Where a fibre cord leaves its plug, a side pull must not kink it. Starting from the rear face of the plug's 5.5 mm square body, the boot's neighbours are a 3.0 mm post, then a brass sleeve of 3.7 mm diameter from 1.9 to 6.5, then heat-shrink tube: 3.9 mm from 7.1 to 10.4, and 3.3 mm from 11.2 to 46.9. The boot is slid on from the cord side after these are in place, and has to stay put by itself. Plugs stand 6.25 mm apart. Indoors, −20 to 70 °C; a million pieces yearly.

I mould the boot in TPE, soft enough to stretch on and to bend with the cord. It starts at 5.5 diameter, flush with the body, and tapers from 10.4 back to 4.5 at its end, 27.7 long.

The bore is 3.65 at the sleeve's front edge, so it grips the 3.7 sleeve. Ahead of that edge a lip of 3.4 snaps in and resists being pulled back; a chamfered mouth helps it over the 3.9 tube. Two tapered core pins form the bore and meet at a waist of 3.36, which just clears the tube.

Four pairs of 0.5 slots leave bridges 1.2 wide, in turn at the sides and at top and bottom. On the inside of a bend a slot closes after 11 to 12° and then stiffens, so the bend moves on to the next. All of them run out sideways, and the mould halves form them without slides.

The model, in CadQuery:

```python
"""Boot. It lies along x, with the plug's nose at x = 0 and the cord toward +x; the body's rear face is at x = 19.6."""

from math import radians, tan
import cadquery as cq

core_draft = 0.5
body_end = 19.6
block_w = 5.5
sleeve_x = 21.5
boot_taper_x, boot_end, boot_end_d = 30.0, 47.3, 4.5
boot_bore, lip_d, lip_end, waist_x = 3.65, 3.4, 21.2, 38.0  # stretched on the sleeve and on the tube's 3.9 part, clears its 3.3 part; a lip lies before the sleeve's edge
mouth_d, mouth_l = 4.1, 0.7
slot_x, slot_pitch, slot_stagger, slot_w, bridge = 36.9, 4.3, 1.5, 0.5, 1.2


def slope(degrees):
    return tan(radians(degrees))


def turned(*points):
    """A solid of revolution about x, from (x, diameter) round its section."""
    return (
        cq.Workplane("XY")
        .polyline([(x, d / 2) for x, d in points])
        .close()
        .revolve(360, (0, 0, 0), (1, 0, 0))
    )


def boot_passages():
    """The bore before and behind its waist."""
    waist_d = boot_bore - 2 * (waist_x - sleeve_x) * slope(core_draft)
    return turned((body_end, 0), (body_end, mouth_d), (body_end + mouth_l, lip_d), (lip_end, lip_d), (sleeve_x, boot_bore), (waist_x, waist_d),
                  (boot_end, waist_d + 2 * (boot_end - waist_x) * slope(core_draft)), (boot_end, 0))


boot = turned((body_end, 0), (body_end, block_w), (boot_taper_x, block_w), (boot_end, boot_end_d), (boot_end, 0))
boot = boot.cut(boot_passages())

# Slots, in turn at the sides and at top and bottom
reach = (bridge + block_w) / 2
for x in (slot_x, slot_x + slot_pitch):
    slots = (
        cq.Workplane("XY")
        .pushPoints([(x, reach, 0), (x, -reach, 0), (x + slot_stagger, 0, reach), (x + slot_stagger, 0, -reach)])
        .box(slot_w, block_w, block_w)
    )
    boot = boot.cut(slots)

result = boot
```
